- One sits on the end of each conveyor side rail. A belt-tensioning screw's head pulls against it.
- Datum: the middle of the rail's end face, 40 mm wide and 80 mm high. The rail has M8 threads on its vertical centreline, 20 mm above and below the middle.
- Tensioning screw: M8, parallel to the rail, 27.5 mm toward the conveyor's middle and 30 mm up. Its washer is 16 mm across.
- The two rails are mirror images, and one part should serve both.
- Room: a cover passes 20 mm from the datum on the outer side, and another 41 mm above it.
- Load: 1.85 kN pull from the screw, toward the rail.
- The outer face must be free of screw heads beside the washer.
- Quantity: 400 a year.

The tensioning screw pulls 7.5 mm beyond the rail's inner face, so the plate works as a short cantilever over the rail's edge. The moment is 1850 x 7.5 = 13.9 N·m. If only half the 80 mm height carries it, 15 mm of 6061 sees about 9 MPa.

The thickness also lets the two M8 rail screws sink 8.5 mm, so their heads lie below the outer face.

The plate is 58 x 80 mm. It stops 1 mm inside the rail's outer face, and leaves 11.5 mm from the tensioning hole to the inner edge, enough for the washer. There is a 9 mm hole both 30 mm above and 30 mm below the middle. Given half a turn in its own plane, the same plate fits the other rail with its counterbores still outside, and one hole stays empty. That is cheaper than two versions. It is milled from both sides.

The model, in CadQuery:

```python
"""Take-up plate. It lies on a side rail's end at z = 0; x points outward. The origin is the plate's middle, 10 mm from the rail's middle toward the conveyor's. It has a hole for the front and one for the rear take-up screw."""

import cadquery as cq

CLEAR = {3: 3.4, 4: 4.5, 5: 5.5, 6: 6.6, 8: 9, 10: 11}
GRID = 40
HEAD_SINK = 15
FRAME_D = 1320
DECK_Z = 850
FACE_Y = FRAME_D / 2
POST_Y = FACE_Y - GRID / 2
INNER_Y = FACE_Y - GRID
ROLLER_BLOCK = (80, 75, 15)
TAKE_UP_PLATE, TAKE_UP_PLATE_Y, TAKE_UP_SINK = (58, 80, 15), 630, 8.5  # on each side rail's right end
TAKE_UP_Y = INNER_Y - ROLLER_BLOCK[2] / 2
TAKE_UP_Z = 920
BOTH = (-1, 1)  # below and above the plate's middle


def flat_plate(w, h, t, corner=2):
    return cq.Workplane("XY").box(w, h, t, centered=(True, True, False)).edges("|Z").fillet(corner)


plate = (
    flat_plate(*TAKE_UP_PLATE)
    .faces(">Z")
    .workplane(origin=(0, 0, 0))
    .pushPoints([(TAKE_UP_Y - TAKE_UP_PLATE_Y, k * (TAKE_UP_Z - DECK_Z - GRID)) for k in BOTH])
    .hole(CLEAR[8])
    .pushPoints([(POST_Y - TAKE_UP_PLATE_Y, k * GRID / 2) for k in BOTH])
    .cboreHole(CLEAR[8], HEAD_SINK, TAKE_UP_SINK)
)

result = plate
```
